The lower end of a robot's vertical axis needs a closing plate that steadies the ball screw and stops the carriage; 200 are made a year. With the screw's axis as datum, y backward and z = 0 at the lower end of the 76 mm wide body (y = −5 to 43), the body has M3 threads at (±34, 1) and (±34, 29), the screw's 6 mm journal runs in a 686 bearing (13 x 5 mm) just below z = 0, and a cover strip 42 x 2 mm stands at y = −17. A bumper 14 mm high with an M4 stud at (23.5, 3) meets the carriage's wing, whose underside comes down to z = 15, and needs 6 mm of stroke; the carriage's plate (60 mm wide, y = 16 to 22) and guide block (32 mm wide, y = 22 to 34) are then already down to z = 3. Tooling passes in front at y = −31, and a stalled drive's 650 N and the tooling's weight together press on the bumper with 700 N.

Bearing seat, relief and groove all open upward, so an 8 mm plate of 6061 is milled mainly from one side and the seat is bored there.

The seat is 12.99 mm, a press fit for the outer ring, and 5 mm deep. A 10 mm hole below it leaves a shoulder under that ring. The carriage would hit a flat plate after 3 mm, which is 2 mm of bumper stroke. A relief 5 mm deep under its plate and guide block raises that to 7 mm and leaves a 3 mm floor. The bumper's thread stands in the full 8 mm.

A stall pulls the foot off the body. With 700 N at the bumper, the nearest of the four M3 screws takes about 450 N, or 450 / 5.03 = 89 MPa, which stainless screws carry.

The groove is 2 mm deep and holds the cover strip without screws. The front ends at y = −20 with cut corners, 11 mm clear of the tooling.

CAD program (build123d, mm):

```python
"""Z foot."""

import math
from build123d import *

PITCH = {3: 0.5, 4: 0.7, 5: 0.8, 6: 1, 8: 1.25}
CLEAR = {3: 3.4, 4: 4.5, 5: 5.5, 6: 6.6, 8: 9}
LEAD_IN = 0.5
UP = (0, 0, 1)
BOTH = (-1, 1)
ACCESS_D = 10
BLOCK_W = 32
BLOCK_H = 16
Z_W = 76
Z_SIDE = 7.5
Z_BACK = 43
Z_SEAT = 38
Z_NOSE, Z_CORNER, Z_FOOT_T = -20, 11, 8
Z_COVER_W, Z_COVER_T, Z_COVER_Y, Z_GROOVE = 42, 2, -17, 2
Z_PORTS = [(s * 34, y) for s in BOTH for y in (1, 29)]
Z_BUMPERS = ((23.5, 3), (23.5, 22))
Z_RELIEF_DEEP, Z_RELIEF_R = 5, 3.5  # room in the foot for the lower bumper's stroke
Z_PLATE_T = 6
CUT = Mode.SUBTRACT
UNDER = (Align.CENTER, Align.CENTER, Align.MAX)


def facing(point, way):
    return Plane(Vector(point), z_dir=way).location


def level(points, z, dx=0, dy=0):
    return [(x + dx, y + dy, z) for x, y in points]


def about(size, middle=0):
    return middle - size / 2, middle + size / 2


def rect(us, vs, radius=0, mode=Mode.ADD):
    """A rectangle between limits, in the open sketch."""
    width, height = abs(us[1] - us[0]), abs(vs[1] - vs[0])
    with Locations((sum(us) / 2, sum(vs) / 2)):
        RectangleRounded(width, height, radius, mode=mode) if radius else Rectangle(width, height, mode=mode)


def drilled(points, way, d, depth):
    with Locations(*[facing(p, way) for p in points]):
        Cylinder(d / 2, depth, align=UNDER, mode=CUT)


def tapped(points, way, m, depth, blind=True):
    """A thread at its major diameter; under a blind one the tap drill goes three pitches further."""
    drilled(points, way, m, depth)
    if blind:
        drilled(points, way, m - PITCH[m], depth + 3 * PITCH[m])


def bored(points, way, d, depth, lead=LEAD_IN):
    """A fitting bore with its lead-in chamfer."""
    drilled(points, way, d, depth)
    with Locations(*[facing(p, way) for p in points]):
        Cone(d / 2, d / 2 + lead, lead, align=UNDER, mode=CUT)


def z_outline(back, grow=0):
    """The plan of the Z unit's ends, anticlockwise from the left rear corner."""
    half, nose, corner = Z_W / 2 + grow, Z_NOSE - grow, Z_CORNER + grow * (1 - math.tan(math.radians(22.5)))
    return [(-half, back), (-half, nose + corner), (corner - half, nose), (half - corner, nose), (half, nose + corner), (half, back)]


def cover_groove(z):
    with BuildSketch(Plane.XY.offset(z)) as groove, Locations((0, Z_COVER_Y)):
        SlotCenterToCenter(Z_COVER_W - 0.6, Z_COVER_T + 0.2)
    extrude(groove.sketch, Z_GROOVE, both=True, mode=CUT)


back = Z_SEAT - BLOCK_H
with BuildPart() as part:
    with BuildSketch():
        Polygon(*z_outline(Z_BACK), align=None)
    extrude(amount=-Z_FOOT_T)
    with BuildSketch():  # the carriage's plate and its lower block dip into this relief
        rect(about(Z_W - 2 * Z_SIDE), (back - Z_PLATE_T - Z_RELIEF_R, back + Z_RELIEF_R), Z_RELIEF_R)
        rect(about(BLOCK_W + 2 * Z_RELIEF_R), (back - Z_PLATE_T, Z_SEAT - 2), Z_RELIEF_R)
    extrude(amount=-Z_RELIEF_DEEP, mode=CUT)
    cover_groove(0)
    bored([(0, 0, 0)], UP, 12.99, 5)  # 686 bearing, N7
    drilled([(0, 0, 0)], UP, ACCESS_D, Z_FOOT_T)
    drilled(level(Z_PORTS, 0), UP, CLEAR[3], Z_FOOT_T)
    tapped([(*Z_BUMPERS[0], 0)], UP, 4, Z_FOOT_T, blind=False)

result = part.part
```
